Needed: the support that holds two swivel castors at one end of a cart. Heights are from the floor, other sizes from the line through both castors.

- The castors stand 218 mm each side of the cart's middle. Each has a 64 mm square top plate at 100 mm height, four M6 threads on a 46 mm square, and a 32 mm stem that rises through the support.
- The wheels sweep a circle of 65 mm radius, up to 75 mm height. Their axle trails the swivel's axis by 18 mm.
- The cart's steel base plate has its top at 42 mm. Under each castor it has an opening reaching 69 mm to each side of the line.
- There is room for 80 mm each side of the line, and for 265 mm each way from the cart's middle. Toward the cart's end the skin rounds off both corners of that room, with a radius of 113.5 mm about points 4 mm inboard of the line and 178 mm from the middle.
- Load: up to 1,470 N on each castor.
- 40 a year.

Both castors hang at the same height over two openings, so one bridge can span both and keep them in line. I cut it from 5 mm S235 and bend it twice into a channel, 500 mm long, which is welded to the base plate.

The legs are 140 mm apart inside. That clears the 65 mm sweep by 5 mm and sets them on solid plate, 1 mm outside the openings. Overall the channel is 150 mm wide, within the room, and its corners clear the rounded skin by 6.6 mm. Its underside comes to 100 mm, right on the castor plates.

Each castor has four 6.6 mm holes and a 33 mm hole for its stem. As the cart drives, the wheels trail 18 mm toward one leg. The legs' middles are 145 mm apart, so that leg takes 1,470 x 90.5 / 145 = 917 N. This acts 50 mm from the leg, which makes 46 N m. If only the 64 mm over the castor's plate carried that, less two holes, the stress would be 217 MPa, still under the steel's 235. Across the stem's hole the castor's bolted plate shares the load.

CAD program (CadQuery, mm):

```python
"""Caster bridge, drawn on its side: x runs up from the base plate's top (42 above the floor), y along the line through both castors from the cart's middle.
z = 0 is the inner face of one leg, and the line through the castors lies at z = -70."""

import cadquery as cq

CLEAR = {2.5: 2.9, 3: 3.4, 4: 4.5, 5: 5.5, 6: 6.6, 8: 9, 10: 11}
SKIN_Z = 42

CASTER_AT = (386, 218)
CASTER_H = 100
CASTER_BOLTS = (46, 46)
CASTER_WELL = 132
CASTER_STEM = (32, 50)
BRIDGE_T, BRIDGE_TOP, CASTER_PLATE = 5, CASTER_WELL - 2, 64

length = 2 * CASTER_AT[1] + CASTER_PLATE
inner_height = CASTER_H - SKIN_Z
inner_width = BRIDGE_TOP + 2 * BRIDGE_T  # The inner radius is BRIDGE_T
height = inner_height + BRIDGE_T

inside = (
    cq.Workplane("XY", origin=(0, 0, -inner_width))
    .box(inner_height, length, inner_width, centered=(False, True, False))
    .edges("|Y and >X")
    .fillet(BRIDGE_T)
)
bridge = (
    cq.Workplane("XY", origin=(0, 0, -inner_width - BRIDGE_T))
    .box(height, length, inner_width + 2 * BRIDGE_T, centered=(False, True, False))
    .edges("|Y and >X")
    .fillet(2 * BRIDGE_T)
    .cut(inside)
)

stems = [(side * CASTER_AT[1], 0) for side in (-1, 1)]
bolts = [
    (y + i * CASTER_BOLTS[1] / 2, z + j * CASTER_BOLTS[0] / 2)
    for y, z in stems
    for i in (-1, 1)
    for j in (-1, 1)
]
top = cq.Workplane("YZ", origin=(height, 0, -inner_width / 2))
holes = (
    top.pushPoints(stems).circle((CASTER_STEM[0] + 1) / 2).extrude(-2 * BRIDGE_T)
    .union(top.pushPoints(bolts).circle(CLEAR[6] / 2).extrude(-2 * BRIDGE_T))
)

result = bridge.cut(holes)
```
